- Locks a housing on a 35 mm hat rail: snaps on by itself, is pulled off with a screwdriver, and stays pulled until pushed back.
- Datum: edge of the housing's rail recess; x outwards from the rail, z up from the foot.
- Rail lip: edge at x −0.4, z 4 to 5. Reach behind it 1 to 3.5 mm.
- Groove: 13.3 mm wide from z 1.75 to 5, and 9.5 mm wide below that. The housing ends at x 32.9.
- Coil spring, 4 mm across, axis at z 6.9, from a seat at x 12.9 to the latch at x 2.9: 3.4 N at rest, 1.13 N/mm.
- Slot above the groove and open to it, for the part that bears on the spring: 7.5 mm wide, x 0.4 to 6.9, up to z 9.1. Its ends stop the latch.
- Two fixed teeth in the groove, tips 5.7 mm either side of the middle, at x 17; flanks 30° towards the rail, 50° outwards.
- Travel 4 mm; at most 30 N to pull.
- 150,000 a year, indoors.

It slides, snaps and flexes, so it is moulded in acetal, which is slippery and springy. The body is a plate of 12.8 × 2.8 mm with a keel below.

The catch reaches 2.9 mm past the recess's edge. A ramp underneath lets the rail push it back, and its sloping top wedges the lip against play. A lug with a peg carries the spring.

Two arms, 2 mm thick and 14.5 mm long, park it. Their barbs stand 6.4 mm from the middle and bend in 0.7 mm at the teeth: 1.5 × 2 × 0.7/14.5² = 1 % strain and about 3.4 N each. Pulling takes some 7 N for the arms and 8 N for the spring, 15 N in all. The barbs' steep backs hold about 16 N against the spring's 7.7 N. Parked at 3.8 mm, the catch is 0.9 mm clear of the recess.

The eye, 2 × 6.4 mm, lies just outside the housing for the screwdriver.

The model, in build123d:

```python
"""Rail latch. The edge of the rail recess lies at X = -13.1 and -X points outwards; Z counts up from the foot."""

from build123d import *

SIDE = Plane.XZ
WALL = 1.6
RIB = 1.2
DRAFT = 0.6
FIT = 0.1
LATCH_X, LATCH_Y, LATCH_Z = (-50, -13.5), 6.4, (2, 4.8)
KEEL_Y, KEEL_Z, LATCH_HEAD = 4.5, 0.3, (5.5, 6)
CATCH = [(-13, KEEL_Z), (-10.2, 3.2), (-10.2, 3.7), (-11.4, 3.7), (-13.2, 4.7)]  # lead-in, tip, land, and a wedge for the rail's lip
LUG = (2.5, 7, 4)
PEG = (1.5, 2, 1.8)
EYE = (2, 6.4)
EYE_X = -47.2
WAIST = (-41.7, -24.3, 2.5)
ARM_Y = (3.5, 5.5)
ARM_BARB = [(-29, ARM_Y[1]), (-27.4, LATCH_Y), (-27.1, LATCH_Y), (-26.35, ARM_Y[1])]
COIL_Z = 6.9


def span(x0, x1, z0, z1, mode=Mode.ADD):
    """A rectangle by its edges, in the open sketch."""
    with Locations(((x0 + x1) / 2, (z0 + z1) / 2)):
        Rectangle(abs(x1 - x0), abs(z1 - z0), mode=mode)


def outline(points, mode=Mode.ADD):
    """A polygon, in the open sketch."""
    turn = sum(a[0] * b[1] - a[1] * b[0] for a, b in zip(points, points[1:] + points[:1]))
    Polygon(*(points if turn > 0 else points[::-1]), align=None, mode=mode)


def extrude_drafted(part, amount, mode=Mode.ADD, angle=DRAFT):
    """Extrudes the last sketch, narrowing as it goes."""
    plane = part.pending_face_planes[0]
    pull = Plane(plane.origin, z_dir=plane.z_dir * amount)
    prisms = extrude(amount=amount, mode=Mode.PRIVATE).solids()
    add([p.draft([f for f in p.faces() if abs(f.normal_at().dot(pull.z_dir)) < 0.5], pull, angle) for p in prisms], mode=mode)


(x0, x1), (z0, z1) = LATCH_X, LATCH_Z
with BuildPart() as latch:
    with BuildSketch(Plane.XY.offset(z0)):
        span(x0, x1, -LATCH_Y, LATCH_Y)
    extrude(amount=z1 - z0)
    with BuildSketch(SIDE):  # keel and catch; the rail's lip rides up the ramp
        outline([(x0 + 0.5, z0), (x0 + 0.6, KEEL_Z), *CATCH, (x0 + 0.5, CATCH[-1][1])])
    extrude(amount=KEEL_Y, both=True)
    with BuildSketch(SIDE):  # head
        outline([(x0, z1), (x0 + 0.3, z1 + 0.5), (x0 + LATCH_HEAD[0] - 1, LATCH_HEAD[1]), (x0 + LATCH_HEAD[0], z1)])
    extrude(amount=LATCH_Y - 0.4, both=True)
    with BuildSketch(Plane.XY.offset(z1)):  # the spring bears on this lug
        span(x1 - LUG[0], x1, -LUG[1] / 2, LUG[1] / 2)
    extrude_drafted(latch, LUG[2])
    with Locations((x1 - LUG[0] + FIT - PEG[0] / 2, 0, 0)):  # a peg keeps the spring on it, over a window for the mould
        Box(*PEG[:2], 2 * COIL_Z, mode=Mode.SUBTRACT)
        with Locations((0, 0, COIL_Z)):
            Box(*PEG)
    with BuildSketch():
        span(*WAIST, LATCH_Y)
        mirror(about=Plane.XZ)
    extrude(amount=z1, mode=Mode.SUBTRACT)
    with BuildSketch(Plane.XY.offset(z0)):  # parking arms
        outline([(WAIST[0], ARM_Y[0]), (WAIST[0], ARM_Y[1]), *ARM_BARB, (ARM_BARB[-1][0], ARM_Y[0])])
        mirror(about=Plane.XZ)
    extrude(amount=z1 - z0)
    with BuildSketch(Plane.XY.offset(KEEL_Z)):  # cored from below
        span(x0 + LATCH_HEAD[0], x1 - WALL, RIB - WAIST[2], WAIST[2] - RIB)
        span(WAIST[1] + WALL, x1 - WALL, WALL - KEEL_Y, KEEL_Y - WALL)
    extrude_drafted(latch, z1 - KEEL_Z - WALL, Mode.SUBTRACT, angle=2)
    with BuildSketch(), Locations((EYE_X, 0)):  # eye for a screwdriver
        Rectangle(*EYE)
    extrude_drafted(latch, LATCH_HEAD[1] + 1, Mode.SUBTRACT, angle=1)

result = latch.part
```
